Fixed gear pins in a servo end in a glass-filled nylon case, which could creep under the most heavily loaded ends. This part goes between pin and plastic, at three places. Datum: mouth of the pocket, z = 0, depth downwards.

- Pocket: Ø3.46 mm, 1.5 mm deep, with a blind floor and a 0.2 mm chamfer at the mouth.
- Pin: hardened, Ø2 mm, ground to m6 (2.002 to 2.008 mm). It is pushed in from the mouth after this part is fitted, and must stand without play.
- A steel gear turns on the pin. Its end face lies 0.2 mm above the mouth and may come down to rub.
- Side load up to 160 N at stall, with as little as 1.2 mm of pin engaged.
- 300,000 a year.

Against the nylon directly, the pin would press with 160 / (2 × 1.2) = 67 MPa. A bush of Ø3.5 touches the pocket between the chamfer at the mouth and its own at the bottom, 1.5 − 0.2 − 0.2 = 1.1 mm. It spreads the same load over 3.5 × 1.1 mm, which is 42 MPa.

Brass is chosen because the gear's end face can rub on it, and because the whole piece comes off the bar in one holding: turned, knurled, reamed and cut off. At 300,000 a year that single holding matters.

The bush is 1.6 mm long in a 1.5 mm pocket, so it stands 0.1 mm proud. The gear then runs on brass and never reaches the plastic, and 0.1 mm of float remains.

The outside is knurled and 0.04 mm larger than the pocket, to bite as it is pressed in. The bore, drawn at Ø2, is reamed to between 1.990 and 2.000 mm, so that every pin stands tight; a common H7 hole, up to 2.010 mm, could leave 0.008 mm of play. Each end has one 0.2 mm chamfer: outside at the bottom for the pocket, inside at the top for the pin.

The model, in CadQuery:

```python
"""Pin seat. Knurled outside, so that it bites into the moulding; the knurl is drawn as a plain round.
z = 0 is the end on the pocket's floor, 1.5 mm below the pocket's mouth, and z points up to the gear."""

import cadquery as cq

MOUTH = 0.2  # both chamfers: outside at the bottom, in the bore at the top
PIN_D = 2
SEAT_D = 3.5
SEAT_H = 1.6

result = (
    cq.Workplane("XY")
    .circle(SEAT_D / 2)
    .extrude(SEAT_H)
    .faces("<Z")
    .edges()
    .chamfer(MOUTH)
    .faces(">Z")
    .workplane()
    .hole(PIN_D)
    .faces(">Z")
    .edges(cq.selectors.RadiusNthSelector(0))
    .chamfer(MOUTH)
)
```
